Design the rocking plate that closes the magnetic circuit of a small DC relay. A coil pulls it down and a spring returns it; a plastic carrier on top moves the contacts. Yearly need: 100,000.

Measure from the pivot edge, on which the plate's underside rocks through 1.9 degrees. "Ahead" is towards the coil.

- Pole: 7 in diameter, centred 10 ahead.
- Yoke ears beside the pivot: two, 8 apart, each 1.5 wide, 1.2 high, and reaching from the pivot edge to 1.5 ahead. They must locate the plate.
- Spring: a 2.4 inside diameter hook of 0.4 wire, 3 behind the pivot, pulling down with 3.1 N.
- Carrier: two 1.5 studs, 4.5 ahead and 2.8 to each side, staked from below.
- Live leaves run 3.25 above the plate's underside; keep 1.5 from them.
- Flexible leads pass on both sides; keep within 13 wide.

The plate carries flux, so it is soft steel: DC01, 1.2 thick, stamped, annealed to restore its magnetic softness, and nickel plated. At 1.2 it stays 2 below the live leaves.

It is 11 wide and reaches 13.5 ahead of the pivot, exactly to the far edge of the pole, so the whole pole face works.

Two notches leave a 7.8 neck between the ears, with 0.1 play on each side and at each end. The plate can rock but not wander, and needs no pin. The neck is the flux's narrowest section, 7.8 x 1.2 = 9.4 mm². Across the two 1.6 stud holes the section is the same.

Behind the pivot a 3 wide tang carries the spring. Its sides narrow to 1.8 at 3 from the pivot, so the hook drops into the neck and keeps its arm. The spring's moment is 3.1 x 3 = 9.3 Nmm.

CAD program (CadQuery, mm):

```python
"""Armature. Drawn from its pivot: the notches take the yoke's ears, the tang's neck takes the spring."""

import cadquery as cq

PLAY = 0.1
IRON = 1.5
IRON_W = 11
EAR_W = 1.5
ARMATURE_T, NOSE, WING, TANG_W, TANG_NECK = 1.2, -13.5, 1.6, 3, 1.8
STUDS, STUD_D = [(-4.5, -2.8), (-4.5, 2.8)], 1.5
SPRING_ARM = 3
HOOK_END = 1.5


def notched(at, width, neck):
    """Half the outline of a tongue's end, with a neck for the spring's hook."""
    return [(at - 0.8, width / 2, 0), (at - 0.3, neck / 2, 0), (at + 0.3, neck / 2, 0), (at + 0.8, width / 2, 0),
            (at + HOOK_END, width / 2, 0)]


NECK = IRON_W / 2 - EAR_W - PLAY
ARMATURE = [(NOSE, IRON_W / 2, 3), (-IRON - PLAY, IRON_W / 2, 0.3), (-IRON - PLAY, NECK, 0), (PLAY, NECK, 0),
            (PLAY, IRON_W / 2, 0.3), (WING, IRON_W / 2, 0.6), (WING, TANG_W / 2, 0.5),
            *notched(SPRING_ARM, TANG_W, TANG_NECK)]


def mirrored(half):
    return [(x, -y, r) for x, y, r in half] + half[::-1]


def stamping(half, thickness):
    """A symmetric stamping with its corners rounded."""
    body = cq.Workplane("XY").polyline([(x, y) for x, y, _ in mirrored(half)]).close().extrude(thickness)
    for x, y, r in mirrored(half):
        if r:
            corner = cq.selectors.NearestToPointSelector((x, y, thickness / 2))
            body = body.edges("|Z").edges(corner).fillet(r)
    return body


armature = (
    stamping(ARMATURE, ARMATURE_T)
    .faces(">Z").workplane(origin=(0, 0, 0))
    .pushPoints(STUDS)
    .hole(STUD_D + PLAY)
)

result = armature
```
